A lift carriage slides on two upright rods. A long bearing on one rod already takes all tipping. The bearing wanted here, on the other rod, only stops the carriage from swinging round the first.

- Rod: hardened and chromed, 20 mm.
- Carriage: 304L, 30 mm thick, with a through bore of 30 mm that has a 0.5 mm lead-in on top.
- At the top of travel a plate comes to 25 mm above the carriage.
- Side load: up to 40 N, from the drive screw's torque.
- Speed 2 mm/s, a few strokes a day.
- Two oiled felt rings, 20 x 25 x 3 mm, must wipe and oil the rod.
- It must not jam if the rods are slightly out of parallel.
- 20 a year.

With 40 N on a 20 mm rod, pressure isn't the problem; jamming is. So this bush is only as long as the carriage is thick, 30 mm below its rim, and needs 0.06 mm of play in place. With that it can lean by about 2 mrad before it binds, and leaves the tipping load to the long bearing.

Tin bronze CuSn12 runs well on a chromed rod at slow speed with a little oil. It is turned from tube and nickel-plated outside.

The outside is 30.04 mm, a press fit in the 30 mm bore, with a 2 mm taper at the foot to start it straight. Pressing it in closes the bore by about 0.03 mm. Turned to 20.06 mm, the bore would keep only half the play, and the bush would bind at about 1 mrad. So it is turned to 20.09 mm, and comes to about 20.06 mm in the carriage. A rim of 36 x 4 mm on top sets the depth and stays far below the plate. Two internal grooves, 25 mm across and 3 mm wide, one near each end, hold the felt rings. They leave 2.5 mm of wall. Both ends of the bore are chamfered so the rod enters without scraping.

The part in build123d (millimetres):

```python
"""Short bush. Pressed into the carriage, 0.04 tight, with a groove for an oiled felt wiper near each end."""

from build123d import *

ROD_D = 20
CARRIAGE_T = 30
BUSH_SEATS = (30, 38)
WIPER_D, WIPER_T = 25, 3
CUT = Mode.SUBTRACT


def boss(d, z, at=((0, 0),), on=Plane.XY, mode=Mode.ADD):
    with BuildSketch(on.offset(z[0])) as outline, Locations(*at):
        Circle(d / 2)
    extrude(outline.sketch, z[1] - z[0], dir=on.z_dir, mode=mode)


def drill(d, z, at=((0, 0),), on=Plane.XY):
    boss(d, z, at, on, CUT)


def turned(profile, on=Plane.XY, mode=Mode.ADD, arc=360):
    """A profile of (diameter, z) revolved about the plane's z; a third figure chamfers that corner."""
    points, outline = [Vector(d / 2, z) for d, z, *_ in profile], []
    for before, corner, after, (_, _, *bevel) in zip(points[-1:] + points, points, points[1:] + points, profile):
        outline += [corner + (other - corner).normalized() * bevel[0] for other in (before, after)] if bevel else [corner]
    with BuildSketch(Plane(on.origin, x_dir=on.x_dir, z_dir=-on.y_dir)) as half:
        Polygon(*outline, align=None)
    revolve(half.sketch, Axis(on.origin, on.z_dir), arc, mode=mode)


def wiper_seats(length):
    return -7, 5 - length


outside = BUSH_SEATS[0]
length = CARRIAGE_T

seat, bore = outside + 0.04, ROD_D + 0.09  # pressing in closes the bore by 0.03, which leaves 0.06 of play
relieved = [(seat, 2 - CARRIAGE_T), (outside - 0.4, -CARRIAGE_T), (outside - 0.4, -length, 0.5)] if length > CARRIAGE_T else [(seat, 2 - length), (seat - 1, -length)]
with BuildPart() as bush:
    turned([(bore, 4, 0.5), (outside + 6, 4, 0.5), (outside + 6, 0), (seat, 0), *relieved, (bore, -length, 0.5)])
    for z in wiper_seats(length):
        drill(WIPER_D, (z, z + WIPER_T))

result = bush.part
```
